The waist of a 0.62 kg walking robot joins its chest to the back plate that carries the legs, and houses the battery. Datum: midway between the hip axes; y backward, z up.

1. Battery 47 × 59 × 12.4, 75 g, centred at y 5.5, slid in from the front. The chest's floor is at z 32. Ribs under that floor guide the battery's sides at x ±24, and a removable chest cover keeps it in at the front.
2. The chest's side skirts are 2.2 thick at z 32, with outer faces at x ±33. Both faces taper by 0.6°, which leaves 2.0 at z 22.5. Snap rivets for 4 mm holes, with a 6 mm grip, pass at (y, z): (−4.5, 22.5), (24, 22.5), (24, 33), (39, 34).
3. The back plate's face is at y 55.2. Three such rivets pass through its 3.5 mm at x −14, 0 and 14, z 25. Its shelves support the tray at z 17, with 2 mm screws at (±19, 38) and (±19, 46.5). Over the tray's rear wall the controller's strips begin at z 31.
4. Raised thighs need the floor open from x ±13.5 to ±26, forward of y 10.
5. A driver reaches up at (±3.5, −6); battery and head leads go down behind the battery.
6. A stalled hip twists the joint with 0.29 N m.

3,000 a year.

Legs and chest pull on this piece from different sides, so I make it a tray whose walls reach both, injection-moulded in ABS. The floor is 2 mm thick at z 17. The battery lies on it at z 19 and has 0.6 mm left above.

Every rivet must find its 6 mm grip. Bosses behind the upper side holes are 3.8 mm thick, which with the skirt's 2.2 makes 6.0. At z 22.5 the skirt has thinned to 2.0, and the bosses have 4.0. At the rear, 2.5 mm adds to the plate's 3.5. The screws bite into posts with 1.6 mm pilots. Their rows are 38 mm apart, so the hip's twist puts about 290 / 38 = 8 N on each side. Ribs tie the rear posts to the side walls.

A low cross wall stops the battery at the back, and a ramp leads it in at the front. Where the thighs rise the floor is cut away, which leaves a tongue 26 mm wide under the battery. Two 5 mm holes admit the driver, and a window behind the cross wall lets the leads out.

The model, in FreeCAD:

```python
"""Waist tray. The battery slides in from the front, up a ramp and against a cross wall. With the chest cover off, its front end is free to pinch"""

import math
import FreeCAD as App
import Part
from FreeCAD import Vector

DRAFT = 0.6
SLOPE = math.tan(math.radians(DRAFT))
LEAD_IN = 0.3
PITCH = 7
KIT_HOLE = 4
LAND = 2.5  # this tray's thickness under a rear rivet
PLATE = 3
RING_D, RING_H = 6.8, 0.5
PLY = PLATE + RING_H
GRIP = PLY + LAND  # of a rivet through two plates
FLANGE = 1.2
PILOT = 1.6  # for 2 mm thread-forming screws
HALF = 10
DEPTH = 28
BAR_BACK = 11.1
BAR_T = 3.9
REACH = BAR_BACK + BAR_T + FLANGE
SIDE_ROTOR_FACE = 35.5
STAND_OFF = REACH + SIDE_ROTOR_FACE - DEPTH  # from the hip axes back to the hip servos
HEEL = STAND_OFF + DEPTH
WALL = 2.2
SHELF = 32
SPINE_Y = 13.7
WAIST_HALF, WAIST_FRONT, WAIST_Z, SKIRT_END, SKIRT_TOP = 33, -10, 17, 43, 38
WAIST_RIVETS = [(-4.5, 22.5), (24, 22.5), (24, 33)]
WHITE_RIVET = (39, 34)
SKIRT_RIVETS = WAIST_RIVETS + [WHITE_RIVET]
TRAY_HALF = WAIST_HALF - WALL
TRAY_FOOT = TRAY_HALF + (SHELF - WAIST_Z) * SLOPE
BATTERY, BATTERY_Y, BATTERY_PLAY = (47, 59, 12.4), 5.5, 0.5
GUIDE_H = 5
GUIDE_T = 1.5
TONGUE_HALF = 13
BACK_HALF, BACK_RIVET_Z, BACK_RIVETS_X = 24.5, 25, (-14, 0, 14)
WAIST_SCREWS = [(side * 19, y) for side in (-1, 1) for y in (38, 46.5)]
BACK_Y = HEEL + PLY
NECK_Y = -9.5
HEAD_SCREWS = [(x * PITCH / 2, NECK_Y + PITCH / 2) for x in (-1, 1)]
BOX_Z = 31.5


def rect(x0, x1, y0, y1, r=0):
    x0, x1 = min(x0, x1), max(x0, x1)
    return [(x0, y0, r), (x1, y0, r), (x1, y1, r), (x0, y1, r)]


def outline(corners, z, inset=0):
    """A convex polygon at height z, counter-clockwise; a third number rounds that corner."""
    bends = []
    for before, corner, after in zip(corners[-1:] + corners[:-1], corners, corners[1:] + corners[:1]):
        p = Vector(corner[0], corner[1], z)
        u = (p - Vector(before[0], before[1], z)).normalize()
        v = (Vector(after[0], after[1], z) - p).normalize()
        half_turn = u.getAngle(v) / 2
        inward = (v - u).normalize()
        p = p + inward * (inset / math.cos(half_turn))
        r = corner[2] - inset if len(corner) > 2 and corner[2] else 0
        t = r * math.tan(half_turn)
        bends.append((p - u * t, p + inward * (r / math.cos(half_turn) - r), p + v * t, r))
    edges = []
    for (start, middle, end, r), following in zip(bends, bends[1:] + bends[:1]):
        if r:
            edges.append(Part.Arc(start, middle, end).toShape())
        edges.append(Part.LineSegment(end, following[0]).toShape())
    return Part.Wire(edges)


def discs(places, d, start, end):
    return [Part.makeCylinder(d / 2, end - start, Vector(x, y, start)) for x, y in places]


def pad(corners, start, end, draft=0):
    """Extrudes an outline upward; with draft it narrows toward the end."""
    foot = outline(corners, start)
    if not draft:
        return Part.Face(foot).extrude(Vector(0, 0, end - start))
    narrow = outline(corners, end, (end - start) * math.tan(math.radians(draft)))
    return Part.makeLoft([foot, narrow], True, True)


def bore(d, mouth, direction, depth):
    """A hole with a lead-in at its mouth."""
    lead_in = Part.makeCone(d / 2 + LEAD_IN, d / 2, LEAD_IN, mouth, direction)
    return lead_in.fuse(Part.makeCylinder(d / 2, depth - LEAD_IN, mouth + direction * LEAD_IN, direction))


BAY_REAR = BATTERY_Y + BATTERY[1] / 2 + BATTERY_PLAY


def tray_outline(inset=0):
    x, rear, back = TRAY_FOOT - inset, BACK_Y - inset, BACK_HALF - inset / 2
    return [(-x, WAIST_FRONT - 3 * inset), (x, WAIST_FRONT - 3 * inset), (x, SKIRT_END - inset / 4, 2), (back, rear, 1), (-back, rear, 1), (-x, SKIRT_END - inset / 4, 2)]


TRAY_FLOOR = WAIST_Z + 2
BACK_RIVETS = [(x, BACK_RIVET_Z) for x in BACK_RIVETS_X]

boss, rear_boss = WAIST_HALF - GRIP - (SHELF - TRAY_FLOOR) * SLOPE, BACK_Y - LAND - (BACK_RIVET_Z - TRAY_FLOOR) * SLOPE

# the hollow, less all that stands on the floor
hollow = pad(tray_outline(WALL), TRAY_FLOOR, SKIRT_TOP, draft=-DRAFT)
for side in (-1, 1):
    for y, z in dict(SKIRT_RIVETS).items():  # one boss serves both rivets at the same y, up to the higher
        hollow = hollow.cut(pad(rect(side * boss, side * WAIST_HALF, y - RING_D / 2, y + RING_D / 2, 0.5), TRAY_FLOOR, z + RING_D / 2, draft=DRAFT))
for x in BACK_RIVETS_X:
    hollow = hollow.cut(pad(rect(x - RING_D / 2, x + RING_D / 2, rear_boss, BACK_Y, 0.5), TRAY_FLOOR, SKIRT_TOP, draft=DRAFT))
hollow = hollow.cut(pad(rect(-40, 40, BAY_REAR, BAY_REAR + GUIDE_T), TRAY_FLOOR, TRAY_FLOOR + GUIDE_H, draft=DRAFT))
for x, y in WAIST_SCREWS:
    hollow = hollow.cut(Part.makeCone(2.3, 2.3 - 3.5 * SLOPE, 3.5, Vector(x, y, TRAY_FLOOR)))
for x, y in WAIST_SCREWS[1::2]:
    hollow = hollow.cut(pad(rect(x, math.copysign(40, x), y - 0.7, y + 0.7), TRAY_FLOOR, TRAY_FLOOR + 3.3, draft=DRAFT))  # ties each rear boss to the side wall

tray = pad(tray_outline(), WAIST_Z, SKIRT_TOP, draft=DRAFT).cut(hollow)
tray = tray.cut(pad(rect(-40, 40, WAIST_FRONT - 5, SPINE_Y + WALL + 1), SHELF, SKIRT_TOP + 1, draft=-DRAFT))
tray = tray.cut(pad(rect(-40, 40, SKIRT_END - 0.3, BACK_Y + 5), BOX_Z - 1, SKIRT_TOP + 1, draft=-DRAFT))
for side in (-1, 1):
    tray = tray.cut(pad(rect(side * TONGUE_HALF, side * (boss - 0.1), WAIST_FRONT - 5, HALF + 1, 2), WAIST_Z, TRAY_FLOOR))  # room for the thigh as it rolls out

ramp = [(WAIST_FRONT - 3, WAIST_Z), (WAIST_FRONT + 1, WAIST_Z), (WAIST_FRONT + 1, TRAY_FLOOR), (WAIST_FRONT, TRAY_FLOOR), (WAIST_FRONT - 3, WAIST_Z + 0.6)]
ramp_wire = Part.makePolygon([Vector(-TONGUE_HALF, y, z) for y, z in ramp + ramp[:1]])
tray = tray.fuse(Part.Face(ramp_wire).extrude(Vector(2 * TONGUE_HALF, 0, 0))).removeSplitter()

holes = discs(HEAD_SCREWS, 5, WAIST_Z, TRAY_FLOOR)  # lets a driver reach the head's screws
holes.append(pad(rect(-6, 6, BAY_REAR + 3, BAY_REAR + 13, 2), WAIST_Z, TRAY_FLOOR))  # the battery's and the head's leads pass here
holes += discs(WAIST_SCREWS, PILOT, WAIST_Z, SKIRT_TOP)
for side in (-1, 1):
    for y, z in SKIRT_RIVETS:
        holes.append(bore(KIT_HOLE, Vector(side * TRAY_FOOT, y, z), Vector(-side, 0, 0), TRAY_FOOT - boss + 0.5))
for x, z in BACK_RIVETS:
    holes.append(bore(KIT_HOLE, Vector(x, BACK_Y, z), Vector(0, -1, 0), BACK_Y - rear_boss + 0.5))
for hole in holes:
    tray = tray.cut(hole)

result = tray.removeSplitter()
Part.show(result)
```
